Each craft has two stern thrusters, so this housing is needed 200,000 times a year. It holds a motor dry, lets its shaft out into fresh water at up to 15 kPa, and keeps fingers and plants off the propeller.

Zero is the motor's output face, positive aft. The motor is 6.0 across and reaches from -14 to 0; its 0.8 mm shaft ends at +8. Two lip seals sit on the shaft against the face, 4.3 across when free and 1.2 long each. The propeller sweeps 10.4 mm; its hub runs from +3.9 to +9.0 and the blades lie around +6.1. A cap closes the front with a bore of 8.4 mm from -14 to -12, and has a tongue, 4.4 wide and 4.9 to 6.2 from the axis, that reaches aft to -10 along one side and should set the angle. The body's saddle is a trough opposite the tongue, from about -8 to -1, that widens aft from a radius of 4.74 to 4.81. The tail, radius 22.4 about an axis 30.1 away, is pulled off past the housing. Thrust is 20 mN.

Dry housing and propeller guard are made as one piece, so the ring is always centred on the shaft. It is black ABS, injection moulded and pulled along the axis, and it cements well to cap and saddle.

The bore gives the can 0.04 mm of play a side for adhesive at the motor's face, and through its draft 0.18 mm at the mouth, with three crush ribs that centre it. Behind it a 4.0 mm pocket squeezes the seals' rims by 0.15 mm a side; the motor's face holds them in.

The front spigot, 8.3 mm across and 2 mm long, enters the cap. The body has a radius of up to 4.8 for the saddle. Four ribs run aft to the guard ring, with open water between them for the propeller's inflow. Two of them take the cap's tongue between them, and each has a land on the side toward the tongue that sets the angle. Plain ribs reach only 5.2 mm from the axis there; they would slip under the tongue's corners and let the housing turn about 19° each way, while a turn of 3° brings a rib against the saddle. The lands reach a radius of 5.7 at the tongue, past its corners at 5.4, and stop 2.3 mm from its middle; that leaves about 1° of play. They run from -12 to +1.2 and rise to a radius of 5.8 there, inside the ring's bore, so that the mould still opens along the axis.

The ring has an inner radius of 5.9, so the blades clear it by 0.7 mm. It reaches to +9.4, just past the hub. Its outer radius of 7 lets the tail pass by 0.67 mm.

The model, in CadQuery:

```python
"""Thruster pod. X runs aft along the shaft; the brief's zero, the motor's output face, is at X = 81.6."""

import math
import cadquery as cq

BORE_DRAFT = 0.6
MOTOR_D = 6
MOTOR_LENGTH = 14
SEALS = 2
SEAL_D = 4
SEAL_H = 1.2
GLAND = SEALS * SEAL_H + 1  # from the motor's face to the water
CAP_END = 69.6
POD_R, SPIGOT_R, MOTOR_FACE, POD_END, SHROUD_X, SHROUD_R = 4.8, 4.15, 81.6, 83.8, (87.4, 91), 7
LAND_END, LAND_HALF, LAND_R = 82.8, 2.17, (5.7, 5.8)  # with draft, the lands stand 2.3 from the middle of the cap's tongue


def tan(degrees):
    return math.tan(math.radians(degrees))


def turned(*points):
    """An outline of (x, radius) revolved about X."""
    return cq.Workplane("XY").polyline(points).close().revolve(360, (0, 0, 0), (1, 0, 0))


def drafted(start, *points):
    """An outline of (y, -z) extruded from X = start forward to the cap's end, narrowing by the draft."""
    plane = cq.Plane(origin=(start, 0, 0), xDir=(0, 1, 0), normal=(-1, 0, 0))
    return cq.Workplane(plane).polyline(points).close().extrude(start - CAP_END, taper=BORE_DRAFT)


def motor_pocket(depth):
    """From the motor's face at z = 0: the seat that its can is bonded into, the seals' pocket with its lead-in, and the shaft hole."""
    seat, seal, floor = MOTOR_D / 2 + 0.04, SEAL_D / 2, -SEALS * SEAL_H
    pocket = (
        cq.Workplane("XZ")
        .polyline([
            (0, depth), (seat + 0.36, depth), (seat + (depth - 0.3) * tan(BORE_DRAFT), depth - 0.3), (seat, 0),
            (seal + 0.25, 0), (seal, -0.45), (seal, floor), (0.55, floor), (0.55, -GLAND - 1), (0, -GLAND - 1),
        ])
        .close()
        .revolve(360, (0, 0, 0), (0, 1, 0))
    )
    rib = (
        cq.Workplane("XZ")
        .polyline([(MOTOR_D / 2 - 0.02, 0), (MOTOR_D / 2 - 0.02, depth / 2), (seat + 0.3, depth / 2 + 1.5), (seat + 0.3, 0)])
        .close()
        .extrude(0.3, both=True)
    )
    for turn in (0, 120, 240):  # three crush ribs centre the can on the seals
        pocket = pocket.cut(rib.rotate((0, 0, 0), (0, 0, 1), turn))
    return pocket


front = MOTOR_FACE - MOTOR_LENGTH
pod = turned((front, 0), (front, SPIGOT_R - 0.3), (front + 0.3, SPIGOT_R), (CAP_END, SPIGOT_R), (CAP_END, 0))
pod = pod.union(turned((CAP_END, 0), (CAP_END, POD_R - 0.15), (POD_END - 0.8, POD_R), (POD_END, POD_R - 1.2), (POD_END, 0)))

gland = turned((POD_END, 0), (POD_END, 3.1), (MOTOR_FACE + GLAND, 3), (MOTOR_FACE + GLAND, 0))
pod = pod.union(gland.faces(">X").edges().fillet(0.4))

shroud = turned((SHROUD_X[0], SHROUD_R - 1.1), (SHROUD_X[0], SHROUD_R), (SHROUD_X[1], SHROUD_R - 0.07), (SHROUD_X[1], SHROUD_R - 1.03))
pod = pod.union(shroud.faces(">X").edges(cq.selectors.RadiusNthSelector(-1)).fillet(0.3))

rib = (
    cq.Workplane("XY")
    .polyline([
        (CAP_END, POD_R - 0.6), (CAP_END, POD_R + 0.2), (SHROUD_X[0], SHROUD_R - 0.1),
        (SHROUD_X[0], SHROUD_R - 1.1), (POD_END - 0.8, POD_R), (POD_END - 1.5, POD_R - 0.6),
    ])
    .close()
    .extrude(1, both=True)
    .intersect(drafted(SHROUD_X[0], (0, -0.72), (10, -0.72), (10, 0.72), (0, 0.72)))
)
for turn in range(45, 360, 90):
    pod = pod.union(rib.rotate((0, 0, 0), (1, 0, 0), turn))

land = turned((CAP_END, POD_R - 0.6), (CAP_END, LAND_R[0]), (LAND_END, LAND_R[1]), (LAND_END, POD_R - 0.6))
for side in (-1, 1):  # lands on two ribs set the angle on the cap's tongue, which lies toward -Z
    pod = pod.union(land.intersect(drafted(LAND_END, (side * LAND_HALF, LAND_HALF), (side * LAND_HALF, 7), (side * 7, 7))))

# the pocket's -Z is laid aft
pod = pod.cut(motor_pocket(MOTOR_LENGTH).rotate((0, 0, 0), (0, 1, 0), -90).translate((MOTOR_FACE, 0, 0)))

result = pod
```
